- Carries a six-axis robot arm on its plinth and holds the fixed half of the swing reducer.
- Datum: floor z = 0, swing axis upright, x to the back.
- Plinth: four M12 studs, on newer ones M16, at x and y = ±130. Each M12 has a stepped steel washer, 17.8 mm across in the foot's hole and 28 mm above it, that centres the stud and carries its nut.
- Reducer carrier: 118 mm pilot, seat at z = 90, eight M10 on a 98 mm circle driven from below, one 8 mm pin. Its case is 136 mm across from z = 100, 159 from z = 112. It needs grease from outside.
- The turret turns above z = 161, one pad above 160. Outside radius 147 its stop dog reaches down to 143; inside radius 83 its reducer seat reaches down to 132.
- Connector plate, 248 × 110, at x = 238: six M5 at y = 0 and ±116, z = 15 and 109.
- An 18 mm cable bundle rolls round the reducer at 112 mm radius.
- Stop pin, 25 mm, at radius 162, 148° from x: 55 mm deep socket, 4.4 kN at z = 151, in a crash 14 kN or more.
- Loads: 1.5 kN m tilting, 720 N m twisting.
- 1,000 a year, in dust and oil.

The base has to be stiff under 1.5 kN m and hollow enough for a rolling cable. Its weight moves nothing, so it is ductile iron, sand-cast on two cores.

One core forms a trough between the outer drum and a central pedestal, where the cable loop runs. The other hollows the pedestal from below, so that the eight M10 can be driven there through a hub 18 mm thick. The drum's wall is 7.5 to 9.3 mm.

The foot is 300 mm square. Tilting over its edge, two studs share 1.5/0.28 = 5.4 kN, or 2.7 kN each. The holes are 18 mm for M16, with 33 mm spot faces.

The rim is milled at z = 159, 2 mm under the turret and 1 mm under its pad. A boss outside the drum holds the stop pin, and a cast rib across the trough carries a drilled grease way to the reducer. Pilot, seat and rim are cut from above in one clamping, so they run true to each other.

The model, in FreeCAD:

```python
"""Base."""

import math
import FreeCAD as App
import Part
from FreeCAD import Vector


class Flat:  # a milled face; with a radius it is a pocket
    def __init__(self, name, side, box, level, top, radius=0):
        self.name, self.side, self.box = name, side, box
        self.level, self.top, self.radius = level, top, radius


class Seat:  # a bore; a fit has a lead-in
    def __init__(self, name, side, at, d, mouth, floor, fit=False):
        self.name, self.side, self.at, self.d = name, side, at, d
        self.mouth, self.floor, self.fit = mouth, floor, fit


class Holes:  # drill, ream, pin (blind, reamed), sink, tap, through, plug
    def __init__(self, name, side, at, level, d, depth, kind="drill", frame=App.Placement()):
        self.name, self.side, self.at, self.level = name, side, at, level
        self.d, self.depth, self.kind, self.frame = d, depth, kind, frame


def ring(circle, count, start=0, at=(0, 0)):
    turns = [math.radians(start + 360 * k / count) for k in range(count)]
    return [(at[0] + circle / 2 * math.cos(t), at[1] + circle / 2 * math.sin(t)) for t in turns]


def grid(us, vs):
    return [(u, v) for u in us for v in vs]


def oblong(u0, v0, u1, v1, radius=0):
    return [(u0, v0, radius), (u1, v0, radius), (u1, v1, radius), (u0, v1, radius)]


def swung(angle, x=0, y=0, z=0):
    """The frame at a point, swung about the Z axis."""
    turn = App.Rotation(Vector(0, 0, 1), angle)
    return App.Placement(turn.multVec(Vector(x, y, z)), turn)


CENTRE = (0, 0)
DRAFT = 1.2
STOCK = 2
LEAD_IN = 0.5
REAM_STOCK = 0.2
PITCH = {4: 0.7, 5: 0.8, 6: 1}
CLEAR = {10: 11}
PLUG, PLUG_PITCH = 8, 1  # DIN 906 M8x1 grease plugs
GAUGE = 4  # the pin or key that enters both links of an axis at its home, to set the encoder by
CARRIER, CARRIER_CIRCLE, CARRIER_SCREWS, CARRIER_SCREW = 118, 98, 8, 10
OUTPUT_FACE = 88
HUB_WALL = 18
MODULE = 1
PINION_TEETH = 14
CRANK_TEETH = 35
CRANK_RADIUS = MODULE * (PINION_TEETH + CRANK_TEETH) / 2
THIN_CORD = 1.5
THIN_GROOVE = 1.2
SCREW_O_RING = {10: 12}
SWING_CLIP = 18
CLIP_WALL = 2.8
CLIP_REACH = 7.5
CARRIER_PIN = 8
CARRIER_PIN_LENGTH = 16
CARRIER_RING = ring(CARRIER_CIRCLE, CARRIER_SCREWS, 180 / CARRIER_SCREWS)
PIN_ANGLE = CARRIER_SCREWS // 4 * 360 / CARRIER_SCREWS

FOOT, FOOT_HEIGHT, ANCHOR_SQUARE, BASE_PARTING, BASE_HEIGHT, BASE_BACK = 300, 18, 260, 3, 159, 238
MOTOR_1_SEAT = 178
BASE_FLOOR = 16
PEDESTAL = MOTOR_1_SEAT - OUTPUT_FACE
BASE_DRUM = [(0, BASE_PARTING), (297, BASE_PARTING), (292, 134), (289, 134), (288, BASE_HEIGHT + STOCK), (0, BASE_HEIGHT + STOCK)]
FOOT_BLEND = [(0, BASE_FLOOR), (314, BASE_FLOOR), (314, FOOT_HEIGHT - 0.5), (296.8, FOOT_HEIGHT + 0.5, 5), (295.6, 28), (0, 28)]
FOOT_GUSSETS = [(140, -145), (172, -128), (172, 128), (140, 145)]
BASE_WELL = [(144, BASE_FLOOR, 12), (278, BASE_FLOOR, 10), (272, 185), (0, 185), (0, PEDESTAL + STOCK), (112, PEDESTAL + STOCK), (113, 100), (138, 100)]
BASE_HOLLOW = [(0, -25), (123, -25), (125, -STOCK), (122, PEDESTAL - HUB_WALL - STOCK, 1), (0, PEDESTAL - HUB_WALL - STOCK)]
BOX_SECTION = [(-134, -134), (134, -134), (128, 140, 26), (-128, 140, 26)]  # it runs on below the parting, where the plan ends it
BOX_ROOM = [(-122, 11, 5), (122, 11, 5), (120, 132, 20), (-62, 132, 5), (-68, 112, 5), (-120, 112, 8)]
BOX_NECK, BOX_PLAN = oblong(92, -111, 170, 111, 14), oblong(148, -140, BASE_BACK + 4, 140)
BOX_STEP = [(198, -150), (260, -150), (260, -74), (198, -74, 6)]
BOX_MOUTH = oblong(-108, 23, 108, 101, 8)
BOX_BEVEL = (4.5, 6.5)  # cast round the back's stock, so that milling leaves a broken edge
LOOP_RADIUS = 112
LOOP_START = -18
LOOP_LOW = BASE_FLOOR + 14
LOOP_POST = oblong(60, -10, LOOP_RADIUS - SWING_CLIP / 2 - CLIP_WALL, 10, 2)
SWING_STOP = 148
STOP_RADIUS = 162
SWING_BOSS = [(132, -27), (185.5, -27, 24), (185.5, 27, 24), (132, 27)]
SWING_SOCKET = Holes("stop pin socket", "+Z", ring(2 * STOP_RADIUS, 1, SWING_STOP), 107, 25, 55, "sink")
SWING_PIN_TAP = Holes("stop pin screw", "+X", [(0, 75)], 184, 6, 10, "through", swung(SWING_STOP))
GALLERY, GALLERY_HEIGHT = swung(62, 0, -14, 0), 79  # the rib that carries grease to reducer 1 from outside
ANCHORS = Holes("anchor holes", "-Z", grid(*[(-ANCHOR_SQUARE / 2, ANCHOR_SQUARE / 2)] * 2), 0, 18, FOOT_HEIGHT - 1.5)
DOWELS = Holes("dowel holes", "-Z", grid((-100, 100), (-ANCHOR_SQUARE / 2, ANCHOR_SQUARE / 2)), 0, 12, FOOT_HEIGHT, "ream")
PLATE_TAPS = Holes("connector plate", "+X", grid((-116, 0, 116), (15, 109)), BASE_BACK, 5, 9, "tap")
BASE_CLIP = Holes("harness clip", "+X", [CENTRE], 0, 6, 12, "tap", swung(LOOP_START, LOOP_POST[1][0], 0, LOOP_LOW + SWING_CLIP / 2 + CLIP_REACH))  # it faces the connector opening
BASE_INLET = Holes("grease inlet 1", "+X", [(0, GALLERY_HEIGHT)], 147, PLUG, 94.5, "plug", GALLERY)
HOME_1 = ring(280, 1, 113)
BASE_PLUG = Holes("drains for an overhaul", "-Z", ring(2 * CRANK_RADIUS, 2), PEDESTAL - HUB_WALL - STOCK, PLUG, HUB_WALL + STOCK, "plug")
BASE_BOLTS = Holes("carrier screws", "-Z", CARRIER_RING, PEDESTAL - HUB_WALL, CLEAR[CARRIER_SCREW], HUB_WALL)
BASE_PIN = Holes("carrier pin", "+Z", ring(CARRIER_CIRCLE, 1, PIN_ANGLE), PEDESTAL, CARRIER_PIN, CARRIER_PIN_LENGTH / 2, "pin")
BASE_SEALS = Holes("O-ring seats", "+Z", CARRIER_RING, PEDESTAL, SCREW_O_RING[CARRIER_SCREW] + 2 * THIN_CORD, THIN_GROOVE, "sink")
BASE_CUTS = [
    Seat("rim", "+Z", CENTRE, 296, BASE_HEIGHT + STOCK, BASE_HEIGHT),
    Seat("pedestal", "+Z", CENTRE, 146, 100, 98),
    Seat("carrier pilot", "+Z", CENTRE, CARRIER, 98, PEDESTAL, True),
    Holes("anchor spot faces", "+Z", ANCHORS.at, FOOT_HEIGHT, 33, FOOT_HEIGHT - ANCHORS.depth, "sink"),
    Seat("grease room", "+Z", CENTRE, 76, PEDESTAL, PEDESTAL - 3),
    Flat("back, upper half", "+Z", (BASE_BACK, -145, BASE_BACK + 22, 145), 68, 140, 10),
    Seat("grease channel", "+Z", ring(92, 1, 45)[0], 18, PEDESTAL, PEDESTAL - 3),
    Holes("grease way", "+Z", [tuple(GALLERY.multVec(Vector(50.5, 0, 0)))[:2]], PEDESTAL, 9, PEDESTAL - GALLERY_HEIGHT + 4, "sink"),
    BASE_PIN, BASE_SEALS, SWING_SOCKET, Holes("home 1", "+Z", HOME_1, BASE_HEIGHT, GAUGE, 8, "pin"),
    Flat("foot", "-Z", (-152, -152, 152, 152), 0, -STOCK),
    Flat("back, lower half", "-Z", (BASE_BACK, -145, BASE_BACK + 22, 145), 69, BASE_PARTING, 10),
    Holes("screw spot faces", "-Z", BASE_BOLTS.at, BASE_PLUG.level, 20, STOCK, "sink"),
    ANCHORS, DOWELS, BASE_BOLTS]
BOX_TAPS = Holes("equipment holes", "+Z", grid((230,), (-64, 64)), 140, 6, 12, "tap")
MARK_TAP = Holes("zero mark pad", "+Z", [(176, -98)], 141.5, 4, 8, "tap")
SPARE_ENTRY = Holes("spare cable entry", "+Z", [(212, -34)], 140, 20, 8, "through")
BASE_EARTH = Holes("earth", "+X", [(0, 60)], 70.5, 4, 10, "through")  # its pad is kept free of paint
BASE_JIG_HOLES = [BASE_PLUG, PLATE_TAPS, BOX_TAPS, MARK_TAP, SPARE_ENTRY, BASE_EARTH, BASE_CLIP, BASE_INLET, SWING_PIN_TAP]


def spot(axis, level, at):
    return Vector(*{"X": (level, at[0], at[1]), "Y": (at[0], level, at[1]), "Z": (at[0], at[1], level)}[axis])


def sketch(corners, axis="Z", level=0, inset=0):
    """The face inside an outline with rounded corners, set in by inset."""
    points = [Vector(c[0], c[1], 0) for c in corners]
    hand = math.copysign(1, sum(a.cross(b).z for a, b in zip(points, points[1:] + points[:1])))
    turns = []
    for k, corner in enumerate(corners):
        come = (points[k] - points[k - 1]).normalize()
        go = (points[(k + 1) % len(points)] - points[k]).normalize()
        angle = math.atan2(come.cross(go).z, come.dot(go))
        tip = points[k] + Vector(-come.y - go.y, come.x + go.x, 0) * (hand * inset / (1 + come.dot(go)))
        if len(corner) > 2 and corner[2]:
            radius = max(corner[2] - inset * math.copysign(1, angle * hand), 0.5)
            reach = radius * math.tan(abs(angle) / 2)
            turn = [tip - come * reach, tip + (go - come).normalize() * (math.hypot(radius, reach) - radius), tip + go * reach]
        else:
            turn = [tip]
        turns.append([spot(axis, level, (p.x, p.y)) for p in turn])
    edges = []
    for turn, following in zip(turns, turns[1:] + turns[:1]):
        if len(turn) == 3:
            edges.append(Part.Arc(*turn).toShape())
        edges.append(Part.LineSegment(turn[-1], following[0]).toShape())
    return Part.Face(Part.Wire(edges))


def pad(corners, axis, start, end):
    """An outline extruded along an axis."""
    return sketch(corners, axis, start).extrude(spot(axis, end - start, CENTRE))


def drafted(corners, *levels, draft=DRAFT, edge=0):
    """An outline that tapers from the first level to the others, with rounded ends; a negative draft widens it."""
    slope = math.tan(math.radians(draft))
    sections = [sketch(corners, "Z", level, slope * abs(level - levels[0])).OuterWire for level in sorted(levels)]
    body = Part.makeLoft(sections, True, True)
    if edge:
        ends = [e for e in body.Edges for level in levels[1:] if all(abs(p.z - level) < 1e-4 for p in e.discretize(3))]
        body = body.makeFillet(edge, ends)
    return body


def turned(profile, axis="Z", at=CENTRE):
    """A profile of (diameter, height) revolved about an axis."""
    half = sketch([(p[0] / 2, *p[1:]) for p in profile], "Y")
    body = half.revolve(Vector(0, 0, 0), Vector(0, 0, 1), 360)
    turn = App.Rotation(Vector(1, 1, 1), 120) if axis == "X" else App.Rotation()
    return body.transformed(App.Placement(spot(axis, 0, at), turn).toMatrix())


def joined(body, feature):
    return body.fuse(feature).removeSplitter()


def blend(body, feature, radius):
    """Joins a feature to the body and rounds the seam where it grows out."""
    whole = joined(body, feature)
    outlines = Part.makeCompound(body.Edges + feature.Edges)
    seam = [e for e in whole.Edges if Part.Vertex(e.discretize(3)[1]).distToShape(outlines)[0] > 0.01]
    return whole.makeFillet(radius, seam)


def pitch_of(holes):
    return PLUG_PITCH if holes.kind == "plug" else PITCH[holes.d]


def drill_depth(holes):
    return holes.depth + (2.5 * pitch_of(holes) if holes.kind == "tap" else 1 if holes.kind == "pin" else 0)


def thread_depth(holes):
    return PLUG + 2 if holes.kind == "plug" else holes.depth


def machine(body, cuts):
    """Cuts faces, bores and holes out of the body."""
    for cut in cuts:
        axis, up = cut.side[1], 1 if cut.side[0] == "+" else -1
        if isinstance(cut, Flat):
            tools = [pad(oblong(*cut.box, cut.radius), axis, cut.level, cut.top + up)]
        elif isinstance(cut, Seat):
            lead = LEAD_IN if cut.fit else 0
            mouth = [(cut.d, cut.mouth - up * lead), (cut.d + 2 * lead, cut.mouth)] if lead else []
            tools = [turned([(0, cut.floor), (cut.d, cut.floor), *mouth, (cut.d + 2 * lead, cut.mouth + up), (0, cut.mouth + up)], axis, cut.at)]
        else:
            steps = [(0, 0), (cut.d, 0), (cut.d, thread_depth(cut))]
            if cut.kind in ("tap", "plug", "pin"):
                drill = cut.d - (REAM_STOCK if cut.kind == "pin" else pitch_of(cut))
                steps += [(drill, thread_depth(cut)), (drill, drill_depth(cut))]
            profile = [(d, cut.level - up * deep) for d, deep in [*steps, (0, drill_depth(cut))]]
            tools = [turned(profile, axis, at).transformed(cut.frame.toMatrix()) for at in cut.at]
        body = body.cut(tools)
    return body


def base_skin():
    inset, length = BOX_BEVEL
    back = BASE_BACK + 5
    box = Part.makeLoft([
        sketch(BOX_SECTION, "X", 140).OuterWire,
        sketch(BOX_SECTION, "X", back - length).OuterWire,
        sketch(BOX_SECTION, "X", back, inset).OuterWire], True, True)
    box = box.common(drafted(BOX_PLAN, BASE_PARTING, 145))
    box = box.cut(drafted(BOX_STEP, 120, 145, draft=-5))

    boss = drafted(SWING_BOSS, BASE_PARTING, SWING_SOCKET.level, edge=2)
    boss = boss.rotated(Vector(0, 0, 0), Vector(0, 0, 1), SWING_STOP)

    collar = turned(FOOT_BLEND)
    collar = collar.common(drafted(oblong(-FOOT / 2, -FOOT / 2, FOOT / 2, FOOT / 2), BASE_FLOOR - 1, 30, draft=12))

    # the drum's seam line is kept clear of the neck and the boss
    skin = turned(BASE_DRUM).rotated(Vector(0, 0, 0), Vector(0, 0, 1), 225)
    skin = blend(skin, drafted(BOX_NECK, BASE_PARTING, 122, edge=10), 6)
    skin = blend(skin, boss, 4)
    skin = joined(skin, drafted(oblong(-FOOT / 2, -FOOT / 2, FOOT / 2, FOOT / 2, 16), BASE_PARTING, -STOCK, FOOT_HEIGHT, edge=1.9))
    skin = joined(skin, collar)
    skin = joined(skin, drafted(FOOT_GUSSETS, BASE_PARTING, FOOT_HEIGHT))
    skin = joined(skin, box)
    skin = blend(skin, Part.makeCone(17, 17 - 7 * math.tan(math.radians(8)), 7, Vector(217, -100, 118)), 1.5)
    return joined(skin, drafted(oblong(168, -105, 192, -83, 3), 130, MARK_TAP.level, draft=5))


def base_cores():
    post = pad(LOOP_POST, "Z", 5, LOOP_LOW + 26).rotated(Vector(0, 0, 0), Vector(0, 0, 1), LOOP_START)
    gallery = drafted(oblong(55, -8.5, 150, 8.5), 5, GALLERY_HEIGHT + 8, edge=4).transformed(GALLERY.toMatrix())
    # the well's seam line runs through the post
    well = turned(BASE_WELL).rotated(Vector(0, 0, 0), Vector(0, 0, 1), LOOP_START)
    well = joined(well, pad(BOX_ROOM, "X", 159, BASE_BACK - 14))
    well = joined(well, pad(oblong(-101, BASE_FLOOR, 101, 112, 6), "X", 102, 162))
    well = joined(well, pad(BOX_MOUTH, "X", 200, BASE_BACK + 30))
    well = well.cut([post, gallery])
    hollow = turned(BASE_HOLLOW)
    return [well, hollow]


base = base_skin()
for core in base_cores():
    base = base.cut(core)
base = machine(base, BASE_CUTS + BASE_JIG_HOLES)

result = base.removeSplitter()
Part.show(result)
```
